A rat trap's door is raised by a handle that also holds it up. The handle pivots in two 2.8 mm holes in ears on the door, whose inner faces are 80.6 mm apart; the holes lie 4 mm in front of the door's face and 7 mm above its hinge. At rest the handle hangs down the face, above a lip 94.7 mm below the holes. Swung up, it must bear on the door's top edge, 7 mm above the holes, and act as a lever. With the door raised by 83 degrees, its far end must lie just above the roof wires, which reach 1.2 mm above the hinge, and a loop 60.6 mm wide must pass between its sides. The hand pulls with 8 N. It is used in damp sheds, and 50,000 are needed a year.

A U of 2.5 mm wire does this in one piece, with its ends turned outward into the ears. The ends reach 56 mm from the centre, about 15 mm past the ears, so a casual squeeze won't free them. To fit it, each leg is pressed in by 15.7 mm, which bends the wire to roughly 670 MPa. Mild wire would stay bent, so it is hard-drawn spring steel, zinc-plated and baked.

The legs are 68 mm apart inside, which clears the loop by nearly 4 mm a side. At 92 mm long, the bail hangs just above the lip and gives the longest lever that fits.

Each leg kinks outward by 3 mm over its first 19 mm. This makes it meet the door's top edge about 11 degrees sooner. With straight legs, the cross bar would strike the roof before the door was fully up. All bends share a 5 mm axis radius for the wire former.

The part in CadQuery (millimetres):

```python
"""Bail."""

import cadquery as cq

SHEET, BEND_R = 0.8, 0.8
BACK_X = 1.8  # the inner face swings clear of the roof wires' ends
FACE_X = BACK_X + SHEET
NECK_Y = 39.5
PIVOT_X = FACE_X + 4
BAIL_D, BAIL_R, BAIL_L, BAIL_END_Y = 2.5, 5, 92, 56
BAIL_Y = NECK_Y + BEND_R - BAIL_R
KINK_X, KINK_Z = 3, -19
BAIL_BAR_X = FACE_X + BAIL_D / 2 - PIVOT_X


def bail_path():
    side = [(0, BAIL_END_Y, 0), (0, BAIL_Y, 0), (KINK_X, BAIL_Y, KINK_Z), (BAIL_BAR_X, BAIL_Y, -BAIL_L)]
    points = [(x, -y, z) for x, y, z in side] + side[::-1]
    return cq.Wire.makePolygon([cq.Vector(*p) for p in points]).fillet(BAIL_R)


path = bail_path()
d = BAIL_D

result = (
    cq.Workplane("ZX", origin=(0, -BAIL_END_Y, 0))
    .circle(d / 2)
    .sweep(path, transition="transformed")
)
```
